This is the outer shell round the front half of a pool cleaning robot's top, 20,000 a year, for sun and chlorine. Datum: the robot's middle, y to the rear, z from the floor. It stands on a rim 333 mm wide that reaches y -158.7 and follows a 460 mm arc with its top at z 185. A panel, 269 mm wide and reaching y -145, lies in it under a 240 mm arc about y 6, z 5; its bosses take 2.9 mm screws from below at (±45, -133), (±108, -116) and (±124, -70). Sockets 7.8 mm across wait at (±140, -9), z 181. A sensor eye, 19 mm across, looks out at y -155, z 171, tilted up 15 degrees. The rear lid begins at y 4; the pump sucks at that seam. The lid's 4 mm pins, at y -27, z 230.5, end at x ±140, and its 12 mm wide arms, at x ±127, must stop at 115 degrees. On each side a flat keeper shuts the pin's outer end in from below; it lies at z 228.2 on two 2.9 mm screws, at (±137.8, -34) and (±137.8, -20).

Sunlight points to ASA, and the curved shell to moulding, with walls of 2.5 mm. The mould parts along the belt line, where the edge meets the rim and no one sees the seam.

A ledge reaches 6 mm under the panel's edge and carries it. Below the ledge hang six cups for the panel's screws; the four toward the nose are tied to the flank by two cheeks each.

A leg on each side, 7.4 mm across, drops into the hull's sockets and keeps the open rear ends from spreading. A 1.5 mm lap runs on under the lid's edge, so that the pump draws little water through the seam.

Next to each arm a rib with a 4.3 mm slot holds the outer end of the hinge pin. The slot is open below, where the pin goes in; the keeper, screwed to two bosses, closes it. The shell's end wall reaches in over the arm and stops it at 115 degrees. The eye's hole flares by 16 degrees, one more than its tilt, so its mould pin can draw straight ahead.

The model, in FreeCAD:

```python
"""Front cover."""

import math
import FreeCAD as App
import Part
from FreeCAD import Vector

WALL = 2.5
RIB = 1.6
ROOT_R = 1
DRAFT, DEEP_DRAFT, PIN_DRAFT = 1, 0.55, 0.6
SMALL = (2.3, 3.2, 7)
HINGE_Y, HINGE_Z, LID_SWING = -27, 230.5, 115
BELT = (166.5, 158.7, 7.1)
CREASE = (141.3, 151, 4.7)
PANEL = (134.7, 145, 4.65)
MOUTH = (146.5, 148.5, 9)
TOP_R = 240
TOP_Y = 6
TOP_Z = 5
BELT_R, BELT_Z, FLANK_R, CREASE_R = 460, 185, 170, 4
SEAM_FRONT = 3.4
GAP = 0.3
LEDGE = 6
LAP_Y, LAP_T, LAP_GAP, LAP_FOOT = 8.5, 1.5, 0.2, BELT_Z + 2.6  # front cover and panel lap under the lid's edge, against the pump's suction
EYE_Y, EYE_Z, EYE_D, EYE_TILT = -155.2, 171, 19, 15
PANEL_SCREWS = ((45, -133), (108, -116), (124, -70))
LEG_AT, LEG_FOOT = (140, -9), 181
ARM_X = 127
ARM_W = 12
ARM_T = 8
ARM_SPOKE = -111
PIN_D = 4
SADDLE_Z = HINGE_Z - 2.3
SADDLE_OFFSET = 10.8
SADDLE_PITCH = 14
OUTER_SADDLE = [(ARM_X + SADDLE_OFFSET, HINGE_Y + j * SADDLE_PITCH / 2, SADDLE_Z) for j in (-1, 1)]
UP = (0, 0, 1)
RIGHT = (1, 0, 0)


def slope(angle):
    return math.tan(math.radians(angle))


def polar(r, angle, centre=(0, 0)):
    return centre[0] + r * math.cos(math.radians(angle)), centre[1] + r * math.sin(math.radians(angle))


def pair(*solids):
    """The solids and their mirror images on the other side."""
    return [*solids, *(s.mirror(Vector(0, 0, 0), Vector(*RIGHT)) for s in solids)]


def mirrored(places):
    """Places on the right, and those that answer them on the left."""
    return [*places, *((-p[0], *p[1:]) for p in places if p[0])]


def peg(at, way, d, length, draft=DRAFT, seam=0):
    """A round pin, d across where it starts, that narrows along its way; a negative draft widens it. Its seam is turned by the given angle."""
    at, way = Vector(at), Vector(way)
    if draft:
        pin = Part.makeCone(d / 2, d / 2 - length * slope(draft), length, at, way)
    else:
        pin = Part.makeCylinder(d / 2, length, at, way)
    return pin.rotated(at, way, seam) if seam else pin


def pilot(at, way, screw, depth):
    """A blind hole for a tapping screw, from its mouth."""
    return peg(at, way, screw[0], depth, PIN_DRAFT)


def polygon(points):
    """A closed wire with straight sides."""
    points = [Vector(*p) for p in points]
    return Part.makePolygon(points + points[:1])


def frame(x0, x1, y0, y1, z):
    """A rectangle at height z."""
    return polygon([(x0, y0, z), (x1, y0, z), (x1, y1, z), (x0, y1, z)])


def block(x0, x1, y0, y1, z0, z1, draft=DRAFT):
    """A box that has the given plan at z0, and narrows toward z1; a negative draft widens it."""
    k = abs(z1 - z0) * slope(draft)
    return Part.makeLoft([frame(x0, x1, y0, y1, z0), frame(x0 + k, x1 - k, y0 + k, y1 - k, z1)], True, True)


def between(*polygons):
    """A solid with flat faces through polygons of as many corners."""
    return Part.makeLoft([polygon(p) for p in polygons], True, True)


def along_x(points, x0, x1):
    """A prism from x0 to x1, of a polygon given in y and z."""
    return Part.Face(polygon([(x0, y, z) for y, z in points])).extrude(Vector(x1 - x0, 0, 0))


STEPS = 16


def outline(size, inset=0):
    """Points and outward normals of the right half of an outline in plan, from nose to tail."""
    a, b, n = size
    out = []
    for k in range(STEPS + 1):
        c, s = polar(1, -90 + 180 * k / STEPS)
        r = (abs(c) ** n + abs(s) ** n) ** (-1 / n)
        normal = Vector(abs(c) ** (n - 1) / a, math.copysign(abs(s) ** (n - 1), s) / b, 0)
        normal.normalize()
        out.append((Vector(a * r * c, b * r * s, 0) - normal * inset, normal))
    return out


def spline(points, start, end):
    """A cubic spline through points one unit of parameter apart, with the given derivatives at its ends."""
    n = len(points) - 1
    speeds = [start] + [Vector(0, 0, 0) for _ in range(n - 1)] + [end]
    for _ in range(40):
        for i in range(1, n):
            speeds[i] = ((points[i + 1] - points[i - 1]) * 3 - speeds[i - 1] - speeds[i + 1]) * 0.25
    third = 1 / 3
    poles = [points[0], points[0] + start * third]
    for i in range(1, n):
        poles.append((points[i] + speeds[i] * third) * 2 - points[i + 1] + speeds[i + 1] * third)
    poles += [points[n] - end * third, points[n]]
    curve = Part.BSplineCurve()
    curve.buildFromPolesMultsKnots(poles, [4] + [1] * (n - 1) + [4], [float(i) for i in range(n + 1)], False, 3)
    return curve.toShape()


def closed(points):
    """A smooth wire through the points of the right half and their mirror images."""
    first, last = (points[1] - points[0]).Length, (points[-1] - points[-2]).Length
    right = spline(points, Vector(first, 0, 0), Vector(-last, 0, 0))
    return Part.Wire(pair(right))


def rail(size, inset, height):
    """An outline as a wire, at one height."""
    return closed([p + Vector(0, 0, height) for p, _ in outline(size, inset)])


def plan(size, inset, draft=DRAFT):
    """An upright prism on an outline, true at the height of the covers' middle, and narrower above."""
    return Part.makeLoft([rail(size, inset + k * 75 * slope(draft), 215 + k * 75) for k in (-1, 1)], True, True)


def top_z(y, lift=0):
    return TOP_Z + math.sqrt((TOP_R + lift) ** 2 - (y - TOP_Y) ** 2)


def belt_z(y):
    return BELT_Z - BELT_R + math.sqrt(BELT_R ** 2 - y ** 2)


def vault(y, z, r):
    """What lies under an arc of radius r about (y, z), over the whole plan of the robot."""
    ends = [Vector(-220, y + k * 200, z + math.sqrt(r * r - 200 ** 2)) for k in (-1, 1)]
    feet = [Vector(-220, p.y, -10) for p in ends]
    arc = Part.Arc(ends[0], Vector(-220, y, z + r), ends[1]).toShape()
    wire = Part.Wire([arc, *Part.makePolygon([ends[1], feet[1], feet[0], ends[0]]).Edges])
    return Part.Face(wire).extrude(Vector(440, 0, 0))


def under_top(lift=0):
    return vault(TOP_Y, TOP_Z, TOP_R + lift)


def under_belt(lift=0):
    return vault(0, BELT_Z - BELT_R, BELT_R + lift)


def flanks(wall=0):
    """The grey flanks: they rise from the belt line to the crease, slightly barrelled. With a wall, the room inside them."""
    sections = []
    for z in (148, 200, 252):
        points = []
        for (low, normal), (high, _) in zip(outline(BELT), outline(CREASE)):
            z0, z1 = belt_z(low.y), top_z(high.y)
            lean = (low - high).dot(normal) / (z1 - z0) + (2 * z - z0 - z1) / (2 * FLANK_R)
            bulge = (z - z0) * (z1 - z) / (2 * FLANK_R) - wall * math.hypot(1, lean)
            points.append(low + (high - low) * ((z - z0) / (z1 - z0)) + normal * bulge + Vector(0, 0, z))
        sections.append(closed(points))
    return Part.makeLoft(sections, True, False, False, 8)


def grey_skin():
    """The flanks under the arched top, with the crease between them rounded."""
    skin = flanks().common(under_top()).Solids[0]
    return skin.makeFillet(CREASE_R, [e for e in skin.Edges if e.BoundBox.ZMin > 170])


def behind_seam():
    return along_x([(SEAM_FRONT + 0.9, BELT_Z - 90), (SEAM_FRONT - 0.9, BELT_Z + 90), (230, BELT_Z + 90), (230, BELT_Z - 90)], -230, 230)


EYE_AT = Vector(0, EYE_Y, EYE_Z)
EYE_WAY = Vector(0, *polar(1, 180 - EYE_TILT))


def cup_floor(y):
    """The height at which a blue panel's boss stands in its cup."""
    return round(top_z(y, -WALL) - 11)


def cups(places):
    """Cups under the ledge of a grey cover; those toward the nose and tail are tied to its flank by two cheeks each."""
    out = []
    for x, y in mirrored(places):
        z = cup_floor(y) - WALL
        out.append(peg((x, y, z), UP, 13, 25, -DRAFT))
        way = math.copysign(1, y)
        for k in (-1, 1) if abs(y) > 100 else ():
            out.append(block(x + k * 5.4 - RIB / 2, x + k * 5.4 + RIB / 2, *sorted((y, y + 32 * way)), z + 0.8, z + 30, draft=-DEEP_DRAFT))
    return out


def cup_bores(places):
    return [s for x, y in mirrored(places) for s in (peg((x, y, cup_floor(y)), UP, 8, 30, -DRAFT), peg((x, y, cup_floor(y) - 4), UP, SMALL[1], 5, 0))]


def grey_shell(away, inside, screws):
    """The grey shell on one side of the seam, with the rebate for its blue panel, and its cups; inside stands in the room."""
    room = flanks(WALL).common(under_top(-WALL))
    room = room.cut(plan(PANEL, -2, -DRAFT).cut(under_top(-2 * WALL + 0.2)))
    room = room.fuse(plan(PANEL, LEDGE, 0).cut(under_top(-2 * WALL - 0.5)))
    room = room.cut([*inside, *cups(screws)])
    shell = grey_skin().cut([under_belt(), away])
    shell = shell.cut(room)
    shell = shell.cut(plan(PANEL, -GAP / 2, -DEEP_DRAFT).cut(under_top(-WALL)))
    return shell.cut(cup_bores(screws))


def saddle(x0, x1):
    """A rib that hangs over the hinge pin of the lid."""
    return block(x0, x1, HINGE_Y - 6, HINGE_Y + 6, SADDLE_Z, HINGE_Z + 20, draft=-DEEP_DRAFT)


def saddle_slot(x0, x1):
    r = PIN_D / 2 + 0.15
    front, back = Vector(x0, HINGE_Y - r, HINGE_Z), Vector(x0, HINGE_Y + r, HINGE_Z)
    down = Vector(0, 0, -5)
    arc = Part.Arc(front, Vector(x0, HINGE_Y, HINGE_Z + r), back).toShape()
    wire = Part.Wire([arc, *Part.makePolygon([back, back + down, front + down, front]).Edges])
    return Part.Face(wire).extrude(Vector(x1 - x0, 0, 0))


def eye_hole():
    # It flares by more than the nose leans, so that its pin draws straight ahead
    return peg(EYE_AT - EYE_WAY * 3.2, EYE_WAY, EYE_D, 4, -EYE_TILT - 1)


def under_grey_lap(depth):
    """All that lies so far inside the flanks and under the ledge of the lid."""
    return flanks(WALL + depth).common(block(-175, 175, -10, 20, BELT_Z - 10, top_z(TOP_Y, 0.2 - 2 * WALL) - depth, draft=0))


# The end wall reaches in over the arm, whose spoke meets it when the lid is open.
reach, spoke = SEAM_FRONT - 0.8 - HINGE_Y, ARM_SPOKE + LID_SWING
stop = HINGE_Z + reach * slope(spoke) + ARM_T / 2 / math.cos(math.radians(spoke))
edge = ARM_X + ARM_W / 2
end_wall = [(MOUTH[0], BELT_Z + 2.3), (175, BELT_Z + 2.3), (175, 250), (edge - 7, 250), (edge - 6, stop), (edge + 2, stop)]
hanger = saddle(edge + 0.6, edge + 3.4).fuse([peg(place, UP, SMALL[2], 20, -DRAFT, seam) for place, seam in zip(OUTER_SADDLE, (138, -138))]).removeSplitter()
inside = pair(between(*([(u, SEAM_FRONT - y + k * (z - BELT_Z) / 100, z) for u, z in end_wall] for y, k in ((3.2, -1), (1.3, 1)))),
              hanger)
# Beside each hinge a leg stands in a socket of the hull; it is open toward the front.
x, y = LEG_AT
hollow = peg((x, y, LEG_FOOT), UP, 4.6, 60, DEEP_DRAFT, -90).fuse(block(x - 2, x + 2, y - 6, y, LEG_FOOT, LEG_FOOT + 60, draft=DEEP_DRAFT))
leg = peg((x, y, LEG_FOOT), UP, 7.4, 62, -DEEP_DRAFT, -90).cut(hollow).common(flanks(WALL / 2))
lap = under_grey_lap(-1).common(block(PANEL[0] - LEDGE + 0.3, 175, SEAM_FRONT - 2.5, LAP_Y, LAP_FOOT, 250, draft=0))
lap = lap.cut([under_grey_lap(LAP_GAP + LAP_T), behind_seam().cut(under_grey_lap(LAP_GAP))])
cover = grey_shell(behind_seam(), inside, PANEL_SCREWS)
roots = [e for e in cover.Edges if e.Length > 40 and abs(e.CenterOfMass.y - SEAM_FRONT + 3.5) < 0.5 and abs(e.CenterOfMass.x) > 148]
cover = cover.makeFillet(ROOT_R, roots)  # the root of each end wall
cover = cover.fuse(pair(leg, lap))
cover = cover.cut(pair(saddle_slot(edge, edge + 4), *(pilot(place, UP, SMALL, top_z(place[1], -WALL) - SADDLE_Z) for place in OUTER_SADDLE)))
cover = cover.cut(eye_hole())

result = cover.removeSplitter()
Part.show(result)
```
